- A pad that insulates the underside of a thin steel cover between a warm or cold incubation chamber and its drive.
- Origin: x = 0 on the machine's centre plane, y = 0 at the cabinet's rear face, z = 0 on the bench; mm.
- The cover's underside is at z = 140.1. The cast-iron bearing housing below it reaches z = 128.8.
- Posts that hold the cover limit the pad to x = ±155 and to y = 265 to 655.
- Three shaft collars, 44 mm in diameter, turn at 500 rpm at (x, y) = (0, 528) and (±60.6, 423). The pad must never touch them.
- The chamber runs from 5 to 60 °C in rooms at 20 to 25 °C, so the cover may collect condensation from below.
- The pad comes off with the cover for service. Yearly need: 400.

Only 11.3 mm separates the cover from the bearing housing, and that sets the thickness. A 10 mm pad would leave 1.3 mm above the iron, too little if an edge came unglued. At 6 mm the gap is 5.3 mm, and the foam still adds 0.006/0.04 = 0.15 m² K/W.

The material is closed-cell EPDM foam. It keeps damp air off the cold steel and takes up no water that could drip on the bearings. Glued to the cover, it lifts away with it.

The outline is 296 × 376 mm with 15 mm corner radii, which stays 7 mm clear of the posts. Three 49 mm holes leave 2.5 mm around each turning collar, room for a pad glued on slightly out of place.

One steel-rule die cuts outline and holes together, so their spacing doesn't depend on the worker.

The model, in OpenSCAD:

```openscad
// Cover insulation. x and y are the machine's; z = 0 is the pad's underside, 134.1 mm above the bench.

$fn = 96;

HATCH = [300, 380];
HATCH_Y = 460;
END_FOAM_T = 6;
DRIVE_Y = 458;
SHAFT_CIRCLE = 70;
SHAFTS = [for (a = [90, 210, 330]) SHAFT_CIRCLE * [cos(a), sin(a)]];
COLLAR_D = 44;
CORNER_R = 15;

lap = -2;
t = END_FOAM_T;
eps = 0.01;

module hatch_outline(lap) {
    translate([0, HATCH_Y])
        offset(r = CORNER_R)
            square([HATCH[0] + 2 * (lap - CORNER_R), HATCH[1] + 2 * (lap - CORNER_R)], center = true);
}

// Cuts holes through a sheet that stands on z = 0.
module holes(points, d, depth) {
    for (p = points)
        translate([p[0], p[1], -eps])
            cylinder(d = d, h = depth + 2 * eps);
}

difference() {
    linear_extrude(t) hatch_outline(lap);
    holes([for (s = SHAFTS) [s[0], DRIVE_Y + s[1]]], COLLAR_D + 5, t);
}
```
